Moving handle for a one-hand ratchet pipe cutter. Datum: hinge axis, tool midplane; x away from the fixed handle, y toward the free end, z across.

- Hinge pin, and feed pin at (−3.5, 18): both 4.88 mm, 19.4 mm from under the head to the groove of a retaining ring 9 mm across.
- Latch of 1.5 mm wire, turning at (−15.5, 116.5).
- Hinge end: between cheeks 13.8 mm apart; it houses a holding pawl and spring, z −2.3 to 4.1.
- Feed pawl: 12.2 mm wide, reaching toward the fixed handle; hinge-side edge 5.2 mm from its pin.

Squeezed 4.5°, it meets the fixed handle near (−37, 124). Swung out, it meets a buffer face (ray −45°, 9 mm out) at 21° and ledges (ray −67°) at 43°. From 24° it must tip the feed pawl off the blade; by 40° the holding pawl too, by its tail (7 mm out on +x, z −2.3 to 0.4).

The hand gives 400 N, 88 mm out. Make 100,000 a year.

A channel open toward the fixed handle houses the feed pawl and leaves the die in one direction. It is die-cast aluminium A380 with walls of about 2.5 mm. About 13 mm past the feed pin the bending moment is 23 N·m; two side walls 18 mm deep see about 85 MPa.

The nose is 13 mm wide, 0.4 mm clear of each cheek. Inside, two stepped rooms take the holding pawl and its spring, 7 mm across in all. The step beside the tail pushes it on the way out, and the channel's end wall near the hinge does the same for the feed pawl's edge.

The heel's face lies on a ray at −24° from the hinge, so it reaches the buffer after 21° and the ledges after 43°. The handle is 18 mm wide; a 1 mm pad at the feed pin makes up 19 mm, so the same pin fits both axes. Both walls are drilled in line.

The part in FreeCAD (millimetres):

```python
"""Lever. The hinge stands at HINGE, not at the origin: subtract HINGE from x and y for places in the brief. z = 0 is the tool's midplane."""

import FreeCAD as App
import Part
from FreeCAD import Vector
from math import radians, sin, tan

HINGE, FEED, LATCH = (54.5, 10.5), (51, 28.5), (39, 127)
DRAFT = 1.5
PIN_HOLE = 5
LATCH_HOLE = 1.8
BODY_HALF = 9.5
INSIDE_R = 0.8
LEVER_HALF, LEVER_BACK_R, LEVER_RIM_R = 9, 3, 0.6
LEVER = [(43.3, 19.5, 0), (59.5, 19.1, 9), (62.9, 14.8, 0), (64.4, 16.5, 0), (64.4, 37.2, 40), (45.5, 68.6, 70), (45.3, 138.1, 15), (26.8, 137, 0),
         (32, 122.8, 18), (28.1, 61.8, 30), (40.8, 42.3, 40)]
CHANNEL = [(0, 14.3, 0), (56.5, 23.5, 6), (61.6, 31, 4), (60.9, 38, 10), (43, 68, 72), (42.8, 134.6, 12.5), (0, 135.8, 0)]
CHANNEL_HALF, CHANNEL_DRAFT = 6.45, 1.5  # at the feed pin
NOSE = [(44.5, 33, 0), (44.5, 19, 0), (50.3, 4.8, 5.7), (58.2, 4.8, 5), (59.7, 8.2, 0.4), (63.6, 6.45, 0.5), (63.8, 17, 0), (62, 33, 0)]  # with the heel
NOSE_HALF = 6.5
TAIL_ROOM = [(0, 0, 0), (61.9, 0, 0), (61.9, 14.8, 0), (58.9, 15, 0), (58.9, 29, 0), (0, 30, 0)], -2.65, 0.7  # its step lifts the holding pawl by pressing on its tail
COIL_ROOM = [(0, 0, 0), (60.4, 0, 0), (60.4, 30, 0), (0, 31, 0)], 0.1, 4.35  # for the holding spring; plan, lowest and highest z
RING_OUT = 9


def plan(corners, z=0, inset=0):
    """A closed outline from its corners, each rounded by its own radius."""
    points = [Vector(x, y, z) for x, y, _ in corners]
    rounds = []
    for i, corner in enumerate(points):
        r = corners[i][2]
        before = (points[i - 1] - corner).normalize()
        after = (points[(i + 1) % len(points)] - corner).normalize()
        half_angle = before.getAngle(after) / 2
        bisector = (before + after).normalize()
        # the corners run counterclockwise; a hollow corner moves against its bisector
        shift = inset if before.cross(after).z < 0 else -inset
        corner = corner + bisector * (shift / sin(half_angle))
        if r:
            r -= shift
        reach = r / tan(half_angle)
        middle = corner + bisector * (r / sin(half_angle) - r)
        rounds.append((r, corner + before * reach, middle, corner + after * reach))
    edges = []
    for i, (r, start, middle, end) in enumerate(rounds):
        if r:
            edges.append(Part.Arc(start, middle, end).toShape())
        edges.append(Part.LineSegment(end, rounds[(i + 1) % len(rounds)][1]).toShape())
    return Part.Wire(edges)


def drafted(corners, height):
    """A solid over a plan, from z = 0 up, narrowing by DRAFT."""
    top = plan(corners, height, height * tan(radians(DRAFT)))
    return Part.makeLoft([plan(corners), top], True, True)


def tapered(corners, low, high, at):
    """A room over a plan: from low to high at the point at, and higher toward -x."""
    x0, x1 = -10, 70
    rise0, rise1 = [(at[0] - x) * tan(radians(CHANNEL_DRAFT)) for x in (x0, x1)]
    outline = [(x0, low - rise0), (x1, low - rise1), (x1, high + rise1), (x0, high + rise0)]
    section = Part.Face(Part.makePolygon([Vector(x, -5, z) for x, z in outline + outline[:1]]))
    room = Part.Face(plan(corners, -15)).extrude(Vector(0, 0, 30))
    return room.common(section.extrude(Vector(0, 150, 0)))


def lever_outside():
    back = Part.makePolygon([Vector(x, y, LEVER_HALF) for x, y, _ in LEVER[3:8]])
    front = Part.makePolygon([Vector(x, y, LEVER_HALF) for x, y, _ in LEVER[7:] + LEVER[:1]])

    def on_back(edge):
        return max(back.distToShape(end)[0] for end in edge.Vertexes) < 1

    def on_front(edge):
        return max(front.distToShape(Part.Vertex(p))[0] for p in edge.discretize(3)) < 1.8

    def top_edges(shape):
        return max(shape.Faces, key=lambda face: face.CenterOfMass.z).Edges

    # a pad under the ring, so that both pins are alike
    pad_r, pad_height = RING_OUT / 2 + 0.5, 2 * (BODY_HALF - LEVER_HALF)
    pad = Part.makeCone(pad_r, pad_r - pad_height * tan(radians(10)), pad_height,
                        Vector(*FEED, -LEVER_HALF), Vector(0, 0, -1))

    half = drafted(LEVER, LEVER_HALF)
    half = half.makeFillet(LEVER_BACK_R, [e for e in top_edges(half) if on_back(e)])
    half = half.makeFillet(LEVER_RIM_R, [e for e in top_edges(half) if on_front(e)])
    half = half.fuse(drafted(NOSE, NOSE_HALF)).removeSplitter()
    both = half.fuse(half.mirror(Vector(0, 0, 0), Vector(0, 0, 1))).removeSplitter()
    return both.fuse(pad).removeSplitter()


def lever_channel():
    channel = tapered(CHANNEL, -CHANNEL_HALF, CHANNEL_HALF, FEED)
    faces = sorted(channel.Faces, key=lambda face: face.CenterOfMass.z)
    channel = channel.makeFillet(INSIDE_R, faces[0].Edges + faces[-1].Edges)
    for corners, low, high in (TAIL_ROOM, COIL_ROOM):
        channel = channel.fuse(tapered(corners, low, high, HINGE))
    return channel.removeSplitter()


result = lever_outside().cut(lever_channel())
for place, diameter in ((HINGE, PIN_HOLE), (FEED, PIN_HOLE), (LATCH, LATCH_HOLE)):
    result = result.cut(Part.makeCylinder(diameter / 2, 30, Vector(*place, -15)))
result = result.removeSplitter()
Part.show(result)
```
